- Job: the strut between a drone's hub and its landing skid.
- All lengths run down the strut's axis from the point where it meets the hub's flat underside. The axis leans 21.5 degrees from the vertical.
- Upper holder: a 16.1 mm bore, open to the hub's underside and 23 mm long, with an M3 cross bolt at 13 mm, square to the plane of the lean.
- Lower holder: a slit 16.1 mm bore that screws draw shut on the strut, with a flat floor at 252.5 mm. The floor has an 11 mm opening in it.
- A landing pushes up with 36 N at 263 mm. The upper holder should not carry that push through its bolt alone.
- Low mass; outdoors, -10 to 45 °C.
- 6,000 a year.

The holders fix the 16 mm diameter, so wall, material and the form of the ends are left. The top is sawn at 21.5 degrees. It then stands flat on the hub's underside, and the push goes into the plate instead of through the bolt. The lower end is square and rests on its holder's floor.

Bending is worst at the upper holder's lip. From there the load acts 240 × sin 21.5° = 88 mm to the side, which gives 3.2 N m. A 1 mm wall has a section modulus of 166 mm³, so the stress is 19 MPa. The 3.1 mm bolt hole lies inside the holder, away from that section.

Carbon-epoxy tube, listed by the shop under phenolic laminate, is light and springs back after a knock. At 70 GPa the end moves about 0.7 mm sideways. Sawing and one drilled cross hole finish it.

CAD program (CadQuery, mm):

```python
"""Leg tube, along z from its square lower end; its axis meets the hub's underside at z = 252.5."""

import cadquery as cq

TUBE_D, TUBE_WALL = 16, 1
LEG_L = 252.5
PIN_HOLE_D = 3.1  # for the upper holder's M3 cross bolt
LEG_LEAN = 21.5
SOCKET_BOLT_AT = 13

leg = (
    cq.Workplane("XY")
    .circle(TUBE_D / 2)
    .circle(TUBE_D / 2 - TUBE_WALL)
    .extrude(LEG_L + TUBE_D)
)
pin_hole = (
    cq.Workplane("XZ", origin=(0, 0, LEG_L - SOCKET_BOLT_AT))
    .circle(PIN_HOLE_D / 2)
    .extrude(TUBE_D, both=True)
)

# Its mitred top runs through the upper holder, and stands on the hub's underside
above_mitre = (
    cq.Workplane("XY", origin=(0, 0, LEG_L))
    .transformed(rotate=(0, LEG_LEAN, 0))
    .rect(4 * TUBE_D, 4 * TUBE_D)
    .extrude(2 * TUBE_D)
)

result = leg.cut(pin_hole).cut(above_mitre)
```
